Two 8 mm steel pins on a turning drum must be stopped at each end of its travel, and this is the fixed piece that they hit. It sits in a pocket under a fixed bracket; heights count down from the pocket's ceiling, and the pocket's centre is 43 mm from the drum's axis. The pocket is 9.2 mm wide in the radial direction, 14 long and 3.5 deep, and its corners have a radius of 2.1 mm. A slot 5.5 mm wide through its 5 mm roof lets the stop be set over 3 mm along the pins' path, from 1 mm on one side of the pocket's centre to 2 mm on the other. The pins run at 41 mm radius with their tops at 8 mm, and the drum's face is at 22. A disc at 6 to 7 mm surrounds everything with a hole of 98 mm. At full motor torque, 17 N·m, a pin presses with 415 N. The drum carries the robot's arm and turns at up to 100° a second. With the arm stretched out, all that moves with the drum, its geared motor included, comes to roughly 0.09 kg·m² at the drum's axis. It works in room air; 300 a year.

This can be a plain block, milled from 303 stainless so that the pins don't dent it as they would aluminium.

Its section is 9 by 9 mm. That slides in the 9.2 mm pocket, whose walls keep it from turning when a pin strikes. Its corners are rounded to 1.5 mm. At the 2 mm end of the adjustment, corners of 1 mm would overlap the pocket's by 0.07 mm, and the block would stick 0.14 mm short; these clear them by 0.09 mm. A pin that strikes there meets the first 0.1 mm of the rounding, which leans its push by only 4°. At both ends the block stays at least 1.2 mm inside the disc's hole.

The height is 12 mm. The block overlaps the pins by 4 mm and still stands 10 mm off the drum.

An M5 thread runs right through, for one screw from above through the slot. The blow comes along the slot, so friction has to hold it: about 3.5 kN of screw tension × 0.15 = 525 N, against 415 N. The screw therefore needs its full torque and a lock washer.

That covers the motor's steady push alone. A drum that runs in at full speed with the arm out brings roughly 0.09 kg·m² × (1.75 rad/s)² / 2 = 0.14 J more, and the 110 N to spare take that up over about 1.3 mm of slip. So friction doesn't hold the block still against such a blow: afterwards its place must be checked and set again before the drum runs on.

CAD program (CadQuery, mm):

```python
"""Stop block, centred on its screw. z counts up, and the pocket's ceiling is at z = -112."""

import cadquery as cq

STOP_BLOCK = 9
STOP_TOP = -112
STOP_END = -124

result = (
    cq.Workplane("XY", origin=(0, 0, STOP_END))
    .rect(STOP_BLOCK, STOP_BLOCK)
    .extrude(STOP_TOP - STOP_END)
    .edges("|Z")
    .fillet(1.5)  # its corners clear the pocket's, of 2.1
    .faces(">Z")
    .workplane(origin=(0, 0, STOP_TOP))
    .hole(5)
)
```
